- Each side of a benchtop plasma cleaner needs a removable cover that lets cooling air in.
- Datum: middle of the 500 x 500 frame opening; the cover's outer face is flush with the frame.
- Four M4 posts lie 15 inside the opening's edges and end 1.2 behind the face. Their corner plates lie 11.2 behind it.
- Inside, a deck 60 below the middle parts two bays. Fans at the rear draw up to 135 m3/h from the upper bay and 64 m3/h from the lower one. Both sides share this air.
- An earth tab goes on the inside, 15 below the middle; it is 65 to one side of the upright middle line on the right cover and 105 on the left.
- Mains and RF parts lie behind: a tool must be needed to open it, and fingers must stay out.
- 400 a year, left and right together.

Two bays need air, so the panel has two fields of slots with plain sheet between them. It is 1.2 DC01, laser cut, bent and powder coated.

- **Slots:** 30 x 4, too narrow for a finger, in rows of eight and seven by turns. There are 60 for the upper bay and 30 for the lower.
- **Air speed:** over both sides the upper fields open 2 x 60 x 117 = 14,000 mm². At 135 m3/h that is 2.7 m/s. The lower fields, with half the area, see 2.5 m/s at 64 m3/h.
- **Plain band:** 113 high. It covers the deck's edge and gives the earth tab a place.
- **One part for both sides:** the pattern is even about the upright middle line.
- **Outline:** 497 x 497 leaves a gap of 1.5. Flanges 10 deep stiffen the edges and clear the corner plates by 1.2.
- **Fixing:** four 5 holes for M4 screws allow for a welded frame.

The model, in FreeCAD:

```python
"""Side panel, laid flat: the origin is the middle of its outer face, +y is up on the cabinet and +z points outward."""

import FreeCAD as App
import Part
from FreeCAD import Vector
from math import sqrt

UP = Vector(0, 0, 1)
FRONT = Vector(0, -1, 0)
BACK = Vector(0, 1, 0)
LEFT = Vector(-1, 0, 0)
RIGHT = Vector(1, 0, 0)


def corners(w, h, x=0, y=0):
    """The four corners of a w x h pattern about (x, y), anticlockwise from the lower left."""
    return [(x + sx * w / 2, y + sy * h / 2) for sx, sy in ((-1, -1), (1, -1), (1, 1), (-1, 1))]


def row(count, pitch, middle=0):
    """Evenly spaced places about a middle."""
    return [middle + (k - (count - 1) / 2) * pitch for k in range(count)]


DEPTH = 550
HEIGHT = 550
BASE_Z = 30
TUBE = 25
BAY_D = DEPTH - 2 * TUBE
SIDE_H = HEIGHT - 2 * TUBE
SIDE_Z = BASE_Z + HEIGHT / 2
SHEET = 1.2
SCREW_INSET = 15
GAP, PANEL_FLANGE = 1.5, 10
PANEL_HOLE = 5  # wide for M4, as the standoffs sit in a weldment
VENT_L, VENT_W, VENT_PITCH, VENT_RISE, VENTS_A_ROW = 30, 4, 53, 24, 8
VENT_FIELDS = [(490, 8), (205, 4)]  # top row's height above the bench, rows


def disc(d, z0, z1, spots):
    """Cylinders from z0 to z1."""
    return [Part.makeCylinder(d / 2, z1 - z0, Vector(x, y, z0)) for x, y in spots]


def slots(length, width, z0, z1, spots):
    """Round-ended slots from z0 to z1."""
    r = width / 2
    c = length / 2 - r
    outline = Part.Wire([
        Part.LineSegment(Vector(-c, -r, z0), Vector(c, -r, z0)).toShape(),
        Part.Arc(Vector(c, -r, z0), Vector(c + r, 0, z0), Vector(c, r, z0)).toShape(),
        Part.LineSegment(Vector(c, r, z0), Vector(-c, r, z0)).toShape(),
        Part.Arc(Vector(-c, r, z0), Vector(-c - r, 0, z0), Vector(-c, -r, z0)).toShape(),
    ])
    slot = Part.Face(outline).extrude(Vector(0, 0, z1 - z0))
    return [slot.translated(Vector(x, y, 0)) for x, y in spots]


def pan(w, h, t, east=0, north=0, west=0, south=0):
    """Folded sheet w x h outside, its underside on z = 0, with flanges of these outside heights."""
    bend = 2 * t
    x0, x1 = -w / 2 + bend * bool(west), w / 2 - bend * bool(east)
    y0, y1 = -h / 2 + bend * bool(south), h / 2 - bend * bool(north)
    sheet = Part.makeBox(x1 - x0, y1 - y0, t, Vector(x0, y0, 0))
    flanges = []
    for high, start, out, length in (
        (east, Vector(x1, y1, 0), RIGHT, y1 - y0),
        (north, Vector(x0, y1, 0), BACK, x1 - x0),
        (west, Vector(x0, y0, 0), LEFT, y1 - y0),
        (south, Vector(x1, y0, 0), FRONT, x1 - x0),
    ):
        if high:
            def at(u, v):
                return start + out * u + UP * v

            inner, outer = t / sqrt(2), bend / sqrt(2)
            profile = Part.Wire([
                Part.Arc(at(0, t), at(inner, bend - inner), at(t, bend)).toShape(),
                Part.LineSegment(at(t, bend), at(t, high)).toShape(),
                Part.LineSegment(at(t, high), at(bend, high)).toShape(),
                Part.LineSegment(at(bend, high), at(bend, bend)).toShape(),
                Part.Arc(at(bend, bend), at(outer, bend - outer), at(0, 0)).toShape(),
                Part.LineSegment(at(0, 0), at(0, t)).toShape(),
            ])
            flanges.append(Part.Face(profile).extrude(out.cross(UP) * length))
    return sheet.multiFuse(flanges).removeSplitter() if flanges else sheet


def panel(w, h, flange=PANEL_FLANGE):
    """A shallow tray for an opening of w x h. The lands that lie on the standoffs are left bare of paint, which bonds it to the frame."""
    tray = pan(w - 2 * GAP, h - 2 * GAP, SHEET, *[flange] * 4)
    return tray.rotated(Vector(0, 0, 0), Vector(1, 0, 0), 180)


def panel_screws(w, h):
    return corners(w - 2 * SCREW_INSET, h - 2 * SCREW_INSET)


def vent_field(top, rows):
    """Staggered rows of eight and seven slots, from the top one down."""
    return [(x, top - k * VENT_RISE) for k in range(rows) for x in row(VENTS_A_ROW - k % 2, VENT_PITCH)]


side = panel(BAY_D, SIDE_H)
holes = disc(PANEL_HOLE, -SHEET, 0, panel_screws(BAY_D, SIDE_H))
for top, rows in VENT_FIELDS:
    holes += slots(VENT_L, VENT_W, -SHEET, 0, vent_field(top - SIDE_Z, rows))

result = side.cut(holes)
Part.show(result)
```
